If a palletizing robot's controller fails, its elbow runs into a hard stop, and this part must give way before the castings do. It sits on a milled face 38 mm high, with one M6 thread, 15 mm deep, at 192 mm from the elbow's axis. A lug comes straight at it and should make contact 30 mm from that face. A bought polyurethane buffer takes the first touch: its cap is 34 mm across and 2 mm thick, and its stem pushes 5 mm into a 25 mm hole.

The stalled drive and the arm's weight press with 59 kN, which must do no real harm. An overrun at full speed brings 0.61 kJ, and the force must stay below 120 kN. Fitters replace the part on site. Each robot has two, so 800 are made a year.

It has to be strong up to one force and then fold, which a short, thick tube of soft aluminium does. In 6063-T6 a wall from 25 to 34 mm has 417 mm², and yields at 417 × 170 MPa = 71 kN. That is a fifth above the stalled drive. The rim is chamfered, so it may bed in slightly at 59 kN.

At about 73 kN on average, 0.61 kJ needs some 8 mm of folding, and the 25 mm of open tube has room for it. The peak is estimated at 104 kN, still to be tested.

The length is 28 mm, which with the buffer's cap makes 30. The bore takes the buffer's stem. A 3 mm floor with a 6.6 mm hole lets one M6 screw hold the sleeve from inside, so a fitter pulls the buffer, undoes the screw and fits a new one. It is turned from bar, and the floor is drilled in the same clamping.

The model, in CadQuery:

```python
"""Elbow crush sleeve."""

import cadquery as cq

EDGE = 0.5
CLEARANCE = {3: 3.4, 4: 4.5, 5: 5.5, 6: 6.6, 8: 9, 10: 11, 12: 13.5, 16: 17.5}

CRUSH_BORE = 25
CRUSH_FLOOR = 3
ELBOW_CRUSH = (34, 28)

d, long = ELBOW_CRUSH

result = (
    cq.Workplane("XY")
    .circle(d / 2)
    .extrude(long)
    .faces(">Z")
    .workplane()
    .hole(CRUSH_BORE, long - CRUSH_FLOOR)
    .faces("<Z or >Z")
    .edges()
    .chamfer(EDGE)
    .faces(">Z")
    .workplane(origin=(0, 0, long))
    .hole(CLEARANCE[6])
)
```
